A moulded robot wheel has cracked where two neighbouring spokes leave the hub, and we want to mend it rather than bin it. Design one piece that serves on both faces of the wheel. That makes two per robot, twenty a year.

Datum is the wheel's axis and the middle plane of its spokes. There are five spokes, 72 degrees apart and 4 mm thick. Each is a pair of 1.6 mm strips with a 2.6 mm gap between them, open from radius 9 to 26.5 mm. They start from a disc 18 mm in diameter. The hub is 7 mm in diameter, and the rim's bore is 58 mm. On the robot's side a fixed part stands 7.6 mm from the middle plane. The wheel carries 1.2 N and up to 0.043 N·m.

Two half shells that meet in the middle plane splint the cracked spokes from both sides. The underside has to follow strips, disc and hub, which printing in nylon powder gives directly, flat face down.

The outline is a rounded lump that starts beside the axis and spreads to about 35 mm across, enough to cover two spokes 72 degrees apart to just past the end of their gaps. It stops about 1 mm short of the rim.

The pockets leave 0.2 mm round the plastic for hot-melt. Between the strips of each spoke a 2.2 mm wide tongue reaches down to the middle plane, which holds the spoke by shape. The disc and hub are round, so across a crack at the disc's edge only the glue passes on the turning load. On the disc's two faces it has about 160 mm² at a mean radius of some 6.5 mm. Even the whole 0.043 N·m then makes only 43 / (160 × 6.5) = 0.04 N/mm², far below the 1 N/mm² or so that hot-melt bears. The shell is 5.3 mm high with a domed top, which leaves 2.3 mm to the fixed part. It sits on one side of the axis, so the wheel ends up slightly out of balance.

The part in build123d (millimetres):

```python
"""Hub patch. Half of the right wheel's hub repair: a lump over the two spokes that lie either side of -x."""

from build123d import *

RIM_BORE = 58
SPOKES, SPOKE_W, SPOKE_GAP, SPOKE_DEEP = 5, 1.6, 2.6, 4
SPOKE_SLOT = (9, 26.5)
WEB_D = 18  # disc that the spokes start from
BOSS_D = 7
BOSS_IN = 6.8
BOND = 0.2  # the prints are bedded in hot-melt, which hot air lets go again
PATCH_EDGE = [(27, 0), (25.5, 10), (21.5, 17), (14, 15.5), (7, 12), (2, 7), (0.8, 0)]  # along and across its middle line
PATCH_MIDDLE = 11
PATCH_LAYERS = [(0, 1), (2, 0.98), (3.4, 0.88), (4.6, 0.65), (5.3, 0.3)]  # height and size


def spoke_outline(play=0):
    """The hub's disc with the twin spokes, which join again before the rim."""
    with BuildSketch() as spokes:
        with PolarLocations(0, SPOKES):
            Rectangle(RIM_BORE / 2 + 0.5, SPOKE_GAP + 2 * (SPOKE_W + play), align=(Align.MIN, Align.CENTER))
        Circle(WEB_D / 2 + play)
        with PolarLocations(sum(SPOKE_SLOT) / 2, SPOKES):
            SlotOverall(SPOKE_SLOT[1] - SPOKE_SLOT[0] - 2 * play, SPOKE_GAP - 2 * play, mode=Mode.SUBTRACT)
    return spokes.sketch


edge = PATCH_EDGE + [(x, -y) for x, y in PATCH_EDGE[-2:0:-1]]
with BuildPart() as patch:
    for height, size in PATCH_LAYERS:
        with BuildSketch(Plane.XY.offset(height)):
            with BuildLine():
                Spline([(-PATCH_MIDDLE - (x - PATCH_MIDDLE) * size, -y * size) for x, y in edge], periodic=True)
            make_face()
    loft()
    extrude(spoke_outline(BOND), SPOKE_DEEP / 2 + BOND, both=True, mode=Mode.SUBTRACT)
    Cylinder(BOSS_D / 2 + BOND, 2 * BOSS_IN, mode=Mode.SUBTRACT)

result = patch.part
```
